Keep a 10.5 kg battery down in a mobile robot when it crosses a threshold; allow for 2 g upward. Pins under the battery already stop it from sliding. Lengths are from the robot's centre to the rear, heights from the floor.

The battery's top is at 157, its middle at 322. Two carrying handles rise from it, starting 67 to each side of the robot's middle. Supports with M5 threads stand ahead of and behind it, both 160 high: at 215 and 420, each with threads 42 to either side.

A small rear sensor, 38 square, also has to stand here, at 400. Its M3 screws are 26 to either side. The battery comes out only in the workshop. 300 a year.

Both supports are level, so a flat plate will do, without bends. It is 3 mm S235, laser-cut and zinc plated, 223 long and 110 wide. That width passes between the handles with 12 mm to spare on each side.

At 2 g the battery pushes up with 206 N. In the middle of the 205 mm between the screw rows, that bends the plate to about 62 MPa, well under the yield of 235.

The underside lies 3 mm above the battery, and a foam pad bonded there takes up the gap and the battery's tolerance. Four 5.5 mm holes take the M5 screws. The sensor stands on the strap itself, 20 from the rear support, where the plate hardly moves. Its two M3 threads are tapped straight into the 3 mm sheet, which is enough for so light a part and saves a bracket.

The model, in OpenSCAD:

```openscad
// Battery strap. x runs from the robot's centre to the rear; z = 0 is the strap's underside, 160 above the floor.

$fn = 96;

SHEET = 3.04;
REAR_WALL = [215, 160];
REAR_SCANNER_X = 400;
STRAP_X = 420;
SIDES = [-1, 1];  // left and right

CLEAR_M5 = 5.5;  // ISO 273, medium
TAP_M3 = 3;

STRAP_SCREWS = [-42, 42];
REAR_SCANNER_EARS = [for (k = SIDES) [0, k * 26]];
STRAP_POINTS = [for (x = [REAR_WALL[0], STRAP_X], y = STRAP_SCREWS) [x, y]];
STRAP_SIZE = [STRAP_X - REAR_WALL[0] + 18, 110];
CORNER = 5;

module rounded_rectangle(size, r) {
    offset(r)
        square([size[0] - 2 * r, size[1] - 2 * r], center = true);
}

module holes(points, d) {
    for (p = points)
        translate(p)
            circle(d = d);
}

linear_extrude(SHEET)
    difference() {
        translate([(REAR_WALL[0] + STRAP_X) / 2, 0])
            rounded_rectangle(STRAP_SIZE, CORNER);
        holes(STRAP_POINTS, CLEAR_M5);
        translate([REAR_SCANNER_X, 0])
            holes(REAR_SCANNER_EARS, TAP_M3);
    }
```
